- Closes the inner end of a robot's shoulder bearing housing and keeps the bearings in.
- Datum: joint axis and the inner face of the 3 mm frame plate that the housing is mounted on.
- The bearing's outer ring, 21 mm outside, ends flush with that face. Its inner ring, 14.8 mm outside, turns.
- A gear's nose of 14.8 mm passes through to the inner ring. The gear's 56 mm hub turns 4.5 mm inward of the face.
- A 5 mm stop pin in the hub sweeps an arc at 23.5 mm radius.
- The housing has three M3 threads at 16 mm radius, at -90, 0 and 90 degrees, reached through the plate.
- Worst load: 80 N along the axis, when someone pushes the arm inward.
- Two joints in each robot, 300 pieces a year.

There are only 4.5 mm between the frame plate and the turning hub, and the screw heads have to fit in there too. A flat ring of 2 mm aluminium with button heads 1.65 mm high leaves 0.85 mm. Being flat, it needs only laser cutting and tumbling.

The bore is 18.4 mm. That overlaps the 21 mm outer ring by 1.3 mm all round and stays 1.8 mm clear of the turning nose. The body is 29 mm across, with three lugs of 4 mm radius round the screws. They end at 20 mm from the axis, 1 mm inside the stop pin's path.

The two screws that face each other carry nearly all of an 80 N push, 40 N each at a lever of about 6 mm. Across the 3.4 mm screw hole that is 240 N mm / 3.1 mm³ = 77 MPa, which 5052 bears.

The model, in FreeCAD:

```python
"""Shoulder cap."""

import math
import FreeCAD as App
import Part
from FreeCAD import Vector

CLEAR = {2: 2.4, 3: 3.4, 4: 4.5, 5: 5.5, 6: 6.6, 8: 9}  # clearance holes
SHOULDER = dict(shaft=12, hollow=6, bearing=21, width=5, ring=14.8, lip=18.4, spigot=25, housing=40, screws=16, span=43, groove=11.5, clip=1)  # two 6801
HOUSING_SCREWS = (-90, 0, 90)
CAP_T = 2


def polar(radius, degrees):
    return radius * math.cos(math.radians(degrees)), radius * math.sin(math.radians(degrees))


def holes(*patterns):
    """Cylinders for round holes: each pattern is a diameter and its places."""
    return [Part.makeCylinder(d / 2, CAP_T, Vector(x, y, 0)) for d, points in patterns for x, y in points]


def bearing_cap(spigot, lip, screws, **_):
    places = [polar(screws, a) for a in HOUSING_SCREWS]
    cap = Part.makeCylinder(spigot / 2 + 2, CAP_T)
    cap = cap.fuse([Part.makeCylinder(4, CAP_T, Vector(x, y, 0)) for x, y in places])
    cap = cap.cut(holes((lip, [(0, 0)]), (CLEAR[3], places)))
    return cap.removeSplitter()


result = bearing_cap(**SHOULDER)
Part.show(result)
```
